We need a cover for a service opening in the floor of an outdoor robot. It also carries two DC converters, of 120 W and 60 W, and is their main way to lose heat, as there is no fan.

All positions are from the opening's centre, x across and y along. The opening is 88 x 94 mm. Around it, the floor's flat underside has a groove for a sponge strip, 125 x 113 mm over its outer edges with corners R7.5. M5 threads lie above the floor at x ±53 and y -42, 0 and 42. The converters stand side by side on the inner face, each 41 x 66 mm and 35 high, about 0.2 kg, with 4.5 mm ear holes at x ±21.5, y ±39.

Mud and rain hit it from below, and stones may scrape it. Keep it thin, because it hangs into the ground clearance. 25 a year.

Heat and flatness settle this one. The converters sit with their whole base on the plate, so it should conduct well and stay flat on the sponge: 3 mm sheet of 5052, laser-cut and painted against mud. The sheet takes only 3 mm of the ground clearance, but its screws hang lower: 2 mm sealing washers and 2.75 mm button heads make it 7.75 mm in all.

The outline is 130 x 118 mm with corners R10, which covers the strip's groove by 2.5 mm all round. Six holes of 5.5 mm match the floor's threads. They lie inside the sealed line, so their screws need sealing washers.

For the converters there are four 4 mm holes, which take pressed-in M4 studs. With studs, the units are nutted on at the bench and the lid goes up complete. Nothing is bent, so one laser cut makes the whole shape. How warm the converters run at full load is still to be tested.

The part in CadQuery (millimetres):

```python
"""Lid front, drawn in its place on the robot: the opening's centre is at x = 0, y = -226, the floor's underside at z = 130, and z points up."""

import cadquery as cq

CLEAR = {3: 3.4, 4: 4.5, 5: 5.5, 6: 6.6, 8: 9}
FLOOR_Z = 130
LID = (130, 118, 10)
LID_Y = 226
LID_SCREW_X = 53
LID_SCREW_PITCH = 42
SHEET = 3
LID_SCREWS = [(s * LID_SCREW_X, -LID_Y + k * LID_SCREW_PITCH) for s in (-1, 1) for k in (-1, 0, 1)]
EAR = (3, 6)  # mounting ears of the bought units: thickness, screw from the body
CONVERTERS = [(s * 21.5, -LID_Y, 41, 66, 35) for s in (-1, 1)]
FRONT_STUDS = [(x, y + s * (length / 2 + EAR[1])) for x, y, _, length, _ in CONVERTERS for s in (-1, 1)]


def make_lid_front():
    """It carries the converters, and cools them."""
    length, width, radius = LID
    return (
        cq.Workplane("XY", origin=(0, -LID_Y, FLOOR_Z - SHEET))
        .rect(length, width)
        .extrude(SHEET)
        .edges("|Z")
        .fillet(radius)
        .faces(">Z")
        .workplane(origin=(0, 0, FLOOR_Z))
        .pushPoints(LID_SCREWS)
        .hole(CLEAR[5])
        .pushPoints(FRONT_STUDS)
        .hole(4)
    )


result = make_lid_front()
```
